- Function: hangs a right-angle gearbox with its motor, about 10 kg, between two beams of a moving bridge.
- Datum: x from the bridge's middle, y from its front face.
- Beams: level undersides at y 0 to 100 and 400 to 500. M8 slots run along x at y 25, 75, 425 and 475.
- Gearbox: top face 53 mm above its output shaft, with M6 threads 16 deep at x ±45, y 115 and 185. The shaft must lie along x, 65 mm below the beams.
- Circuit board: on 8 mm spacers under the part, with M3 screws at x ±45, y 46 and 92.
- Two cover brackets, 125 mm long, go under the part's ends. Their 9 mm holes are at x ±54, y 25 and 475.
- Peak drive reaction: 51 N m about the output shaft.
- Six a year, indoors, behind a cover.

The shaft height settles the thickness: 65 - 53 = 12 mm. Flat bar in 6061 comes close enough to its final shape that it is only sawn, edge-broken and drilled in a jig.

At 500 mm the plate reaches across both beams. Its width of 125 mm matches the cover brackets. Four 9 mm holes at x ±54 lie on the outermost slots, so the same screws hold plate and brackets.

If only those screws held it, 450 mm apart, the reaction would bend it by 51 / 450 x 325 = 37 N m, and the weight, with the motor overhanging, adds about 17. Through the gearbox holes the modulus is (125 - 13) x 12² / 6 = 2,690 mm³, so the stress is about 20 MPa.

The gearbox screws pass down through four 6.6 mm holes. The board's four M3 threads go right through, so no blind tapping is needed.

The part in CadQuery (millimetres):

```python
"""Gearbox plate."""

import cadquery as cq

SIDES = (-1, 1)
CLEAR = {6: 6.6, 8: 9}  # ISO 273 clearance holes
GRID = 50
BEAM_W = 100
BRIDGE_D = 500
SHAFT_Y = 150
BEAM_YS = (BEAM_W / 2, BRIDGE_D - BEAM_W / 2)
SLOT_YS = [y + s * GRID / 2 for y in BEAM_YS for s in SIDES]
DRIVE_PLATE_W, DRIVE_PLATE_T, DRIVE_PLATE_SCREW = 125, 12, 54
X_GEARBOX_SCREWS = [(s * 45, t * 35) for s in SIDES for t in SIDES]
X_BOARD_Y = 69
BOARD_HOLES = [(s * 45, t * 23) for s in SIDES for t in SIDES]
PLATE_SCREW_YS = (SLOT_YS[0], SLOT_YS[3])

result = (
    cq.Workplane("XY")
    .rect(DRIVE_PLATE_W, BRIDGE_D, centered=(True, False))
    .extrude(-DRIVE_PLATE_T)
    .pushPoints([(s * DRIVE_PLATE_SCREW, y) for s in SIDES for y in PLATE_SCREW_YS])
    .hole(CLEAR[8])
    .pushPoints([(x, SHAFT_Y + y) for x, y in X_GEARBOX_SCREWS])
    .hole(CLEAR[6])
    .pushPoints([(x, X_BOARD_Y + y) for x, y in BOARD_HOLES])
    .hole(3)
)
```
